Each of the four steel legs under a 130 kg vacuum pump needs a foot that spares the floor, does not slide easily and stays on when the pump is lifted, which makes 800 feet a year. Measured from the floor, the leg's 38 mm shoulder must rest at 32 mm, and from it a peg 28 mm in diameter and 22 mm long, with a 1.5 mm chamfer at its end, points down. If the floor is uneven, two feet carry the whole pump, 130 × 9.81/2 = 640 N each; the plant is at 5 to 40 C, and mineral oil can drip on the feet at every oil change.

A foot that spares the floor and grips a plain peg calls for rubber, and dripping mineral oil calls for NBR, which resists it.

The 22 mm peg in a 32 mm foot leaves 10 mm of rubber under it. Even if the peg's 25 mm flat end carried everything, the pressure would be 640/491 = 1.3 N/mm². The foot is about 40 mm across just above its rounded lower edge, a little wider than the leg, with about 6 mm of wall round the peg.

The hole is 27.8 mm at its mouth and 27.2 mm at the bottom. The 28 mm peg therefore starts easily and is gripped harder as it goes in, so the foot needs no glue or screw.

It is press-moulded. The outside narrows by 1 mm toward the top while the hole widens, so the upper half of the mould and its core lift straight off, with no undercut. The outer edges have 3 mm radii.

The model, in build123d:

```python
"""Foot."""

from build123d import *

FOOT_D, FOOT_H, PEG_D, PEG_L = 40, 32, 28, 22


def turned(*corners, mode=Mode.ADD):
    """Revolves a half section; a corner is (diameter, z) or (diameter, z, chamfer)."""
    with BuildSketch(Plane.XZ) as half:
        Polygon([(d / 2, z) for d, z, *_ in corners], align=None)
        for d, z, size in (corner for corner in corners if len(corner) == 3):
            chamfer(half.vertices().sort_by_distance((d / 2, z, 0))[0], size)
    revolve(half.sketch, Axis.Z, mode=mode)


with BuildPart() as foot:
    turned((0, 0), (FOOT_D, 0), (FOOT_D - 1, FOOT_H), (0, FOOT_H))
    fillet(foot.edges().filter_by(GeomType.CIRCLE), 3)
    turned((0, FOOT_H - PEG_L), (PEG_D - 0.8, FOOT_H - PEG_L), (PEG_D - 0.2, FOOT_H), (0, FOOT_H),
           mode=Mode.SUBTRACT)  # grips the leg's peg

result = foot.part
```
